With the switch on, this hook must hold the door against a 200 N pull at its free edge, or 210 N at the hook (200 x 233 / 221 mm); with it off, the hook must be lifted clear, and a door shut while the switch is on must latch by itself. From the hook's pivot, an 8 mm spindle with flats 6 mm apart that a tool can turn, the door's catch is an upright lip 33.5 to 35.5 mm forward with its top edge 3.5 mm up, and a 5 mm round stop at 19 mm forward and 4.7 mm up ends the hook's 22 degree drop. A spring with a 5.4 mm bore pushes forward 15 mm above the pivot, and a cam centred 14 mm behind and 38 mm below it lifts the hook with a lobe of 24.9 mm radius on a 21 mm base; there is 3.2 mm of room along the spindle, and 3,000 hooks are needed a year.

Cam follower, latch and release lever lie in one plane, so a single flat profile can do all three jobs. I laser-cut it from 3 mm 16MnCr5, which fits the 3.2 mm space, and case-harden it, because the cam rubs its tail at every operation.

- **Nose:** dropped, its holding face stands upright and laps the lip by about 5 mm. The middle of the lap lies about 1 mm above the pivot, so the pull hardly turns the hook.
- **Arm:** it is about 5.6 mm deep at the nose and 6.7 mm near the pivot. The 210 N acts 7 to 10 mm below its centre line and stresses it to about 100 MPa.
- **Ramp:** the front slopes up and outward, so a closing door's lip lifts the hook and passes under it.
- **Tail:** it reaches 19 mm from the pivot, with a round end. The lobe lifts it; when dropped it clears the cam's base by 0.8 mm, so the hook rests on its stop.
- **Bore:** its flats let the spindle turn the hook for release.
- **Tongue:** it centres the spring.

The part in OpenSCAD (millimetres):

```openscad
// Door hook, drawn lifted, 22 degrees up from its stop.
// The origin is the cam's centre, x points forward and y up; the pivot is at HOOK_AT.

$fn = 96;

eps = 0.01;

CAM_T = 3;
HOOK_AT = [14, 38];
HOOK_SEAT = [9, 53];
HOOK_TAIL_W = 6;
OVERRIDE_D = 8;
OVERRIDE_FLATS = 6;

function polar(r, angle) = r * [cos(angle), sin(angle)];

HOOK_TAIL = HOOK_AT + polar(16, 280);

// A polygon with rounded corners.
module outline(points, r) {
    offset(r = -r) offset(delta = r)        // inner corners
        offset(r = r) offset(delta = -r)    // outer corners
            polygon(points);
}

// A circle with two flats, square to x.
module flatted(d, flats) {
    intersection() {
        circle(d = d);
        square([flats, d + 1], center = true);
    }
}

// The tongue that centres a return spring.
module spigot(seat, way) {
    translate(seat)
        polygon([[-way, -1.6], [2.5 * way, -1.2], [2.5 * way, 1.2], [-way, 1.6]]);
}

difference() {
    linear_extrude(CAM_T) {
        outline([
            [HOOK_SEAT.x, 38], [19, 38], [26, 51], [47.6, 57], [50, 51], [56, 51.5],
            [65, 75], [62.5, 76], [51, 63.5], [24, 57.5], [HOOK_SEAT.x, 57.5]
        ], 0.8);
        translate(HOOK_AT) circle(d = 16);
        spigot(HOOK_SEAT, -1);
        // rides up on the cam's lobe
        hull()
            for (at = [HOOK_AT, HOOK_TAIL])
                translate(at) circle(d = HOOK_TAIL_W);
    }
    translate([HOOK_AT.x, HOOK_AT.y, -eps])
        linear_extrude(CAM_T + 2 * eps)
            flatted(OVERRIDE_D + 0.15, OVERRIDE_FLATS + 0.1);
}
```
